Two small motors in a robot's forearm each drive a hypoid shaft through one pair of spur gears. This is the larger gear of the pair, needed 3,000 times a year (two per robot). Measure from the outer face of the shaft's bearing.

- Shaft: 12 mm, with a key 4 mm wide, ending at 23.5 mm. An M5 screw and an 18 mm washer in its end must clamp the bearing's inner ring through the gear. That ring is 22 mm outside.
- A fixed threaded ring with a 23 mm bore surrounds the shaft from 0 to 12 mm.
- Motor pinion: 20 teeth, module 0.8, 20°, face from 16 to 26 mm, at a fixed centre distance of 24 mm.
- The pocket round the teeth is 38 mm across.
- 3.9 N m at peak, up to 3,000 rpm, grease.

A centre distance of 24 mm at module 0.8 needs 60 teeth in all, so this gear has 40. It measures 33.6 mm over the tips and clears the pocket by 2.2 mm.

The gear must also press on a bearing that lies inside a threaded ring. I therefore make gear and spacer in one: 8 mm of teeth, then a 20 mm hub, 24 mm long in all. The hub passes through the 23 mm ring with 1.5 mm all round and meets only the inner race. The gear ends 0.5 mm beyond the shaft, so the washer pulls on the gear and not on the shaft's end.

3.9 N m is 244 N at the teeth, about 100 MPa at the root. 16MnCr5 is case-hardened here for wear. The quench moves the teeth a little and the centres can't be adjusted, so they are hobbed 0.035 mm thin. The bore is ground afterwards, and the broached keyway runs the full length.

The model, in build123d:

```python
"""Wrist wheel. Its toothed end lies at z = 0, and z runs toward the bearing, whose outer face is at z = 24."""

import math
from functools import cache
from typing import NamedTuple
from build123d import *

def polar(radius, angle, about=(0, 0)):
    return about[0] + radius * math.cos(math.radians(angle)), about[1] + radius * math.sin(math.radians(angle))


class Gear(NamedTuple):
    module: float
    teeth: int
    width: float
    thin: float  # off each tooth, at the pitch circle
    angle: float = 20
    root: float = 0  # for bevel gears only, not used here

    @property
    def r(self):
        return self.module * self.teeth / 2

    @property
    def tip(self):
        return self.module * (self.teeth + 2)


LEAD = 0.5
KEYS = {8: (2, 1), 12: (4, 1.8), 14: (5, 2.3), 19: (6, 2.8), 30: (8, 3.3)}  # DIN 6885: width, depth in the hub
WRIST_WHEEL = Gear(0.8, 40, 8, 0.035)
B7201 = (12, 32, 10)
KEEPER_LONG = 12
GEAR_LEAD = 0.3


def broken(profile, lead=LEAD):
    """A lathe profile of (diameter, z), anticlockwise, with its square outer corners chamfered."""
    points, out = [Vector(d / 2, z) for d, z in profile], []
    for k, here in enumerate(points):
        a, b = here - points[k - 1], points[(k + 1) % len(points)] - here
        sharp = lead and here.X and a.cross(b).Z > 0 and abs(a.dot(b)) < 1e-6 and min(a.length, b.length) > 2 * lead
        out += [here - a.normalized() * lead, here + b.normalized() * lead] if sharp else [here]
    return [(2 * p.X, p.Y) for p in out]


def turn(profile, side=Plane.XY, lead=LEAD, mode=Mode.ADD):
    """Revolves a profile of (diameter, z) about the normal of a side."""
    outline = Wire.make_polygon([side.from_local_coords((d / 2, 0, z)) for d, z in broken(profile, lead)])
    revolve(Face(outline), Axis(side.origin, side.z_dir), mode=mode)


def keyway(shaft, z0, z1):
    wide, deep = KEYS[shaft]
    with Locations((0, 0, z0)):
        Box(shaft / 2 + deep, wide, z1 - z0, align=(Align.MIN, Align.CENTER, Align.MIN), mode=Mode.SUBTRACT)


def half_tooth(gear, roll):
    """Half the angle that a tooth takes where its involute has rolled so far past the pitch circle."""
    return math.degrees((math.pi / 2 - gear.thin / gear.module) / gear.teeth - roll)


def cut_teeth(gear, z):
    """Spur teeth from z upward; one stands on +x."""
    root, tip = gear.r - 1.25 * gear.module, gear.tip / 2 + 0.1
    base = gear.r * math.cos(math.radians(gear.angle))
    start, involute = max(root, base), lambda r: math.tan(math.acos(min(base / r, 1))) - math.acos(min(base / r, 1))
    radii = [root, *(start + (tip - start) * (k / 5) ** 1.5 for k in range(6))]
    with BuildSketch(mode=Mode.PRIVATE) as gap:
        with BuildLine():
            flank = [polar(r, 180 / gear.teeth - half_tooth(gear, involute(r) - involute(gear.r))) for r in radii]
            other = [(x, -y) for x, y in flank]
            Spline(*flank[1:])
            Spline(*other[1:])
            Polyline(flank[-1], (tip + 1, 0), other[-1])
            Polyline(*([flank[1], flank[0], other[0], other[1]] if start > root else [flank[0], other[0]]))
        make_face()
    gaps = [Pos(0, 0, z) * Rot(0, 0, (k + 0.5) * 360 / gear.teeth) * gap.face() for k in range(gear.teeth)]
    extrude(gaps, gear.width, dir=(0, 0, 1), mode=Mode.SUBTRACT)


WRIST_WHEEL_LONG = WRIST_WHEEL.width + 4
WRIST_WHEEL_BLANK = [(B7201[0], 0), (WRIST_WHEEL.tip, 0), (WRIST_WHEEL.tip, WRIST_WHEEL.width), (20, WRIST_WHEEL.width), (20, WRIST_WHEEL_LONG + KEEPER_LONG), (B7201[0], WRIST_WHEEL_LONG + KEEPER_LONG)]


def keyed_gear(blank, gear, teeth_from=0):
    with BuildPart() as piece:
        turn(blank, lead=GEAR_LEAD)
        keyway(*blank[0], blank[-1][1])
        cut_teeth(gear, teeth_from)
    return piece.part


@cache
def make_wrist_wheel():
    return keyed_gear(WRIST_WHEEL_BLANK, WRIST_WHEEL)


result = make_wrist_wheel()
```
